- Keeps a thin fibre-optic cable from kinking where it leaves its plug.
- Datum: the housing's rear face, on the cable's axis; x back.
- Housing: a round recess of Ø4.6, 0.5 deep, for the boot's front end.
- Post: Ø2.4, bare from the recess to x = 0.3 except for a little yarn.
- Clamped sleeve and shrink tube: a firm seat of Ø3.0 from x = 0.3 to 6.3.
- Shrink tube on the cable: Ø2.7 from x = 6.9 to 34.1.
- It slides up over the cable and the seat after these are finished, and must then stay put without glue.
- Side pull on the cable up to 15 N, in any direction.
- Indoor air, -20 to 60 °C; 600,000 a year.

The boot has to stretch over its seat and then bend with the cable, so it is moulded in TPE. Its 2.8 mm bore grips the 3.0 mm seat. A lip of 2.5 mm bore snaps in ahead of the seat and overlaps it by 0.25 mm a side, so the boot cannot creep back. The front end hides in the recess.

Over its 20 mm it tapers from 4.3 to 3.6 mm. From 10.9 mm on, seven pairs of slots, 0.45 mm wide, make it more flexible. Successive pairs are turned by 90°, so it bends both up and sideways; each leaves two bridges 1.8 mm wide.

All slots open along the mould's pull, so two halves and one core pin, held at both ends, are enough. The lip is soft enough to strip off the pin. There is a small sunk flat near the front.

The model, in CadQuery:

```python
"""Boot. Here x = 0 is its front end, which lies in the recess, 0.4 mm ahead of the housing's rear face."""

import cadquery as cq

PLAY = 0.1
GRIP = 0.2  # by which a soft bore is smaller than its seat
BODY_L = 12.1
FLANGE_X = BODY_L + PLAY
FLANGE_L = 1.9
HOUSING_X = FLANGE_X + FLANGE_L
HOUSING_L = 16.4
RECESS_L = 0.5
SUPPORT_L = 2.2
CRIMP_D = 3.0
CRIMP_L = 3.2
CRIMP_STEP = 0.6
BOOT_X, BOOT_LIP_L = HOUSING_X + HOUSING_L - RECESS_L + PLAY, 0.6
CRIMP_X = BOOT_X + BOOT_LIP_L + PLAY
SHRINK_X = CRIMP_X + CRIMP_L + CRIMP_STEP
SHRINK_D = 2.7
BOOT_L, BOOT_D, BOOT_END_D = 20, 4.3, 3.6
BOOT_MOUTH, BOOT_LEAD, BOOT_LIP_D = 3.0, 0.3, 2.5
SLOTS, SLOT_X, SLOT_PITCH, SLOT_W, SLOT_WEB = 7, 10.9, 1.3, 0.45, 1.8
FLAT_X, FLAT_L, FLAT_DEPTH = 3.5, 1.6, 0.2


def turned(*points):
    """A round solid from its half section, as (x, diameter)."""
    return (
        cq.Workplane("XY")
        .polyline([(x, d / 2) for x, d in points])
        .close()
        .revolve(360, (0, 0, 0), (1, 0, 0))
    )


def boot_room():
    # A lead-in, a lip that catches before the crimp sleeve, the seat on that sleeve, and a taper down to the shrink sleeve
    seat, bore = SHRINK_X + SUPPORT_L - BOOT_X, CRIMP_D - GRIP
    return turned((0, 0), (BOOT_L, 0), (BOOT_L, SHRINK_D), (seat, bore), (BOOT_LIP_L, bore), (BOOT_LIP_L, BOOT_LIP_D),
                  (BOOT_LEAD, BOOT_LIP_D), (0, BOOT_MOUTH))


boot = turned((0, 0), (BOOT_L, 0), (BOOT_L, BOOT_END_D), (0, BOOT_D)).cut(boot_room())

# Pairs of slots, in turn at the sides and above and below
for k in range(SLOTS):
    slots = (
        cq.Workplane("YZ", origin=(SLOT_X + k * SLOT_PITCH, 0, 0))
        .polarArray(SLOT_WEB / 2, 90 * k, 360, 2)
        .rect(BOOT_D, BOOT_D, centered=(False, True))
        .extrude(SLOT_W / 2, both=True)
    )
    boot = boot.cut(slots)

# A small sunk flat near the housing
flat = (
    cq.Workplane("XY", origin=(FLAT_X, 0, BOOT_D / 2 - FLAT_DEPTH))
    .rect(FLAT_L, BOOT_D)
    .extrude(FLAT_DEPTH)
)
result = boot.cut(flat)
```
